- Turns the cams of two satellite latches together, through 40 degrees. Datum: outer face of the lever that drives it.
- Lever: 10.7 mm deep, with a hole 6.1 x 4.5 mm for the rod's end and an M3 screw across it at 7.7.
- Needle bearings for a 6 mm shaft: 32.3 to 41.3, then 9.6 to 18.6 mm either side of each latch.
- Latches at 65.7 and 421.3. Each cam has a 6.03 mm bore and two 2 mm cross pins, 6.3 mm either side of its middle.
- The M3 screw and all pins are parallel.
- Each cam carries 2 kN across the rod. When the mechanism stops, up to 690 N hits one rod's lever, 5 mm outside the datum, and up to 850 N the other's, 3 mm outside it.
- Vacuum, no oil.
- 60 a year.

The shock at the lever sizes this rod. At worst it acts 35.3 mm outside the first bearing, so bending there is 850 x 35.3 / 21.2 mm³ = 1.4 GPa. Case-hardened shafting has a soft core that would take a set, so the rod is 100Cr6, hardened through. Hard chrome protects it, since it runs without oil.

It starts as ground bar, 440 mm long, enough to pass through the last bearing. Flats and cross holes are cut while it is soft. All of them face one way, so one clamping keeps both latches in step. Then it is hardened, tempered at 210 °C, straightened, ground and chromed to 6 mm. Within four hours of plating it is baked at 190 °C for 24 hours, because hydrogen from the chrome bath could crack steel this hard under load.

The flats are 11 mm long and 4.4 mm apart, to carry the lever's torque. They end in a 0.5 mm radius, because a sharp corner could crack in hardened steel.

CAD program (CadQuery, mm):

```python
"""Long rod. Along x from its end in the lever, here called crank; x = 0 lies 0.2 mm inside the lever's outer face."""

import cadquery as cq

LEAD = 0.4
ROOT_R = 0.5  # inside corners of hardened pieces
ROD_BEARING_BORE = 6  # shaft diameter, inside the needles
LOCK_XY = 177.8  # the locks stand on a 14 inch square
ROD_D = ROD_BEARING_BORE
CAM_PIN_AT = 6.3
PIN_D = 2
CAM_PINS_AT = (-CAM_PIN_AT, CAM_PIN_AT)  # a pin in each hub, for the shock of firing
ROD_L, ROD_FLATS, ROD_FLAT_L = 440, 4.4, 11
CRANK_BACK = 243.5
CRANK_SCREW_AT = 7.7
ROD_END = CRANK_BACK - 0.2
CLOSE_HOLE = 3.1
ROD_SCREW_AT = ROD_END - CRANK_BACK + CRANK_SCREW_AT
ROD_PINS_AT = [ROD_END - y + at for y in (LOCK_XY, -LOCK_XY) for at in CAM_PINS_AT]

rod = cq.Workplane("YZ").circle(ROD_D / 2).extrude(ROD_L).edges("%CIRCLE").chamfer(LEAD)

flat = (
    cq.Workplane("XY")
    .box(2 * ROD_FLAT_L, 2 * ROD_D, ROD_D)
    .edges("|Y")
    .fillet(ROOT_R)
    .translate((0, 0, (ROD_FLATS + ROD_D) / 2))
)
rod = rod.cut(flat).cut(flat.mirror("XY"))

screw_hole = (
    cq.Workplane("XY")
    .center(ROD_SCREW_AT, 0)
    .circle(CLOSE_HOLE / 2)
    .extrude(ROD_D, both=True)
)
pin_holes = (
    cq.Workplane("XY")
    .pushPoints([(x, 0) for x in ROD_PINS_AT])
    .circle(PIN_D / 2)
    .extrude(ROD_D, both=True)
)
rod = rod.cut(screw_hole).cut(pin_holes)

result = rod
```
